This is one of the two upright side walls of a slewing turret, twelve a year, and it holds one end of the arm's shoulder shaft, which presses on it with up to 66 kN. Positions are millimetres behind the slew axis and above the shop floor: the bearing housing, 170 mm in diameter with eight M12 screws on a 196 circle, at 140 and 1,450; the turret's floor at 754, on which this wall stands from 110 ahead to 340 behind; a front plate against this wall's front edge at 110 ahead, up to 1,335; a cross beam for the cylinders at 1,090 to 1,130, from 1,090 to 1,340 high; a roof at 1,400; and a small tower from 440 to 745, up to 1,708, with two valve blocks, whose four cartridges face this wall at 628 and 672, in rows at 1,520 and 1,630, and have to be set from outside. An operator's deck hangs on six M16 screws at 315, 425 and 535, in rows at 895 and 1,065, four cables pass through near the front beside a hose block, and the crane needs a hold.

One plate that touches every neighbour keeps shoulder, cylinder beam and deck in a fixed relation, so I cut the whole wall from 20 mm S355 by laser. The shoulder's seat sees only 66,000 / (170 x 20) = 19 MPa. The thickness serves the threads instead: the M12 and M16 screws go straight into the plate, with no nuts inside the turret.

The outline follows the load. It is narrow at the floor, slopes back to the beam at 1,140 mm, and rises round the shoulder and beside the tower to 1,715 mm. Welding pulls the plate, so the 170 mm seat is bored afterwards and has a 0.5 mm lead-in for the housing. A window of 100 x 170 mm, from 600 to 700 and from 1,490 to 1,660 high, opens the tower beside both valve blocks and leaves at least 28 mm round the centre of each cartridge for the key. One of 90 x 110 mm, from 570 to 660 and from 1,535 to 1,645 high, would lie square before only one of the four: the centres of the others would be 12 mm behind its rear edge, 15 mm below its lower edge, or both. Four 25 mm holes pass the cables, two M8 threads hold a hose block, and a 25 mm hole near the top takes a shackle.

CAD program (build123d, mm):

```python
"""Near cheek, the side wall next to the deck, drawn lying flat: x runs back from the slew axis, y up from the shop floor, z from the inner face outward."""

import math
from collections import namedtuple
from build123d import *

def polar(radius, degrees, about=(0, 0)):
    return (about[0] + radius * math.cos(math.radians(degrees)), about[1] + radius * math.sin(math.radians(degrees)))


def plus(a, b):
    return tuple(p + q for p, q in zip(a, b))


def circle_of(diameter, count, start=0):
    return [polar(diameter / 2, start + 360 * k / count) for k in range(count)]


def grid(xs, ys):
    return [(x, y) for x in xs for y in ys]


SHOULDER = (140, 1450)
LEAD_IN = 0.5
Spherical = namedtuple("Spherical", "bore od wide nut_d nut pitch")  # a spherical roller bearing with its lock nut, DIN 981
BEARING_22216 = Spherical(80, 140, 33, 105, 15, 2)
Pivot = namedtuple("Pivot", "bearing hub_d hub sleeve_d seal_d seal mouth seat end body flange cap_t circle screw count centre_hole")
SHOULDER_PIVOT = Pivot(BEARING_22216, 120, 115, 95, 125, 12, 203, 230, 280, 170, 220, 12, 196, 12, 8, 26)
BASE_T = 35
COLUMN_H = 605
FLANGE_T = 25
FACING = 2  # milled off both seats of the slewing ring after welding
FLANGE_Z = BASE_T + COLUMN_H
RING_Z = FLANGE_Z + FLANGE_T - FACING
RING_H = 56
RING_RISE = 12
FLOOR_Z = RING_Z + RING_H + RING_RISE - FACING
FLOOR_T = 25
FLOOR_REAR = 350
TURRET_Z = FLOOR_Z + FLOOR_T
CHEEK_T = 20
CHEEK_FRONT = -110
CHEEK_REAR = 1140
CHEEK_TOP = 1420
FRONT_TOP = 1335
BEAM_Z = 1090
TOWER_REAR = 745
TOWER_TOP = 1700
TOWER_WINDOW, LIFTING_HOLE = (600, 1490, 700, 1660), (320, 1672)
DECK_BOLTS = grid((315, 425, 535), (895, 1065))  # M16
LEAD_HOLES = [(-10, 880 + 42 * k) for k in range(4)]
LEAD_HOLE_D = 25
BLOCK_SCREWS = (-72, 72)
SIDE_BLOCK = (150, 820)
Z = Vector(0, 0, 1)


def outline(*corners, on=Plane.XY):
    """A face through corners (x, y), (x, y, radius) or (x, y, -chamfer)."""
    points, edges, ends = [Vector(*c[:2]) for c in corners], [], []
    for k, (corner, here) in enumerate(zip(corners, points)):
        size = corner[2] if len(corner) > 2 else 0
        back, ahead = (points[k - 1] - here).normalized(), (points[(k + 1) % len(points)] - here).normalized()
        half = math.radians(back.get_angle(ahead)) / 2
        cut = size / math.tan(half) if size > 0 else -size
        ends.append((here + back * cut, here + ahead * cut))
        if size > 0:
            edges.append(Edge.make_three_point_arc(ends[-1][0], here + (back + ahead).normalized() * (size / math.sin(half) - size), ends[-1][1]))
        elif size < 0:
            edges.append(Edge.make_line(*ends[-1]))
    edges += [Edge.make_line(ends[k - 1][1], ends[k][0]) for k in range(len(ends)) if (ends[k - 1][1] - ends[k][0]).length > 1e-6]
    return on * Face(Wire(edges))


def oblong(x0, y0, x1, y1, radius=0):
    return outline((x0, y0, radius), (x1, y0, radius), (x1, y1, radius), (x0, y1, radius))


def half_section(*corners):
    """Corners (diameter, z), (diameter, z, chamfer) or (diameter, z, -radius) of a piece that is revolved about z."""
    return outline(*[(c[0] / 2, c[1], -c[2] if len(c) > 2 else 0) for c in corners], on=Plane.XZ)


def holes(diameter, places):
    """Through holes along z."""
    with Locations(*places):
        Hole(diameter / 2)


def seats(diameter, thick, places):
    """Bored holes along z in a plate that lies on z = 0, with a lead-in at both mouths."""
    mouth = diameter + 2 * LEAD_IN
    section = half_section((0, 0), (mouth, 0), (diameter, LEAD_IN), (diameter, thick - LEAD_IN), (mouth, thick), (0, thick))
    for x, y in places:
        revolve(Pos(x, y) * section, Axis((x, y, 0), Z), mode=Mode.SUBTRACT)


def bolt_circle(pivot):
    return circle_of(pivot.circle, pivot.count, 180 / pivot.count)


def cheek(*top):
    with BuildPart() as plate:
        extrude(outline((CHEEK_FRONT, TURRET_Z), (FLOOR_REAR - 10, TURRET_Z), (CHEEK_REAR, BEAM_Z - 20, 20), (CHEEK_REAR, CHEEK_TOP), *top,
                        (-60, 1590, 130), (CHEEK_FRONT, FRONT_TOP + 10)), CHEEK_T, dir=Z)
        seats(SHOULDER_PIVOT.body, CHEEK_T, [SHOULDER])
        holes(SHOULDER_PIVOT.screw, [plus(p, SHOULDER) for p in bolt_circle(SHOULDER_PIVOT)])
    return plate.part


with BuildPart() as plate:
    add(cheek((TOWER_REAR, CHEEK_TOP), (TOWER_REAR, TOWER_TOP + 15, 30), (300, TOWER_TOP + 15, 60), (210, 1590, 60)))
    extrude(oblong(*TOWER_WINDOW, 12), CHEEK_T, dir=Z, mode=Mode.SUBTRACT)  # bares all four of the valve blocks' cartridges, to set them
    holes(25, [LIFTING_HOLE])
    holes(16, DECK_BOLTS)
    holes(LEAD_HOLE_D, LEAD_HOLES)
    holes(8, [plus(SIDE_BLOCK, (y, 0)) for y in BLOCK_SCREWS])

result = plate.part
```
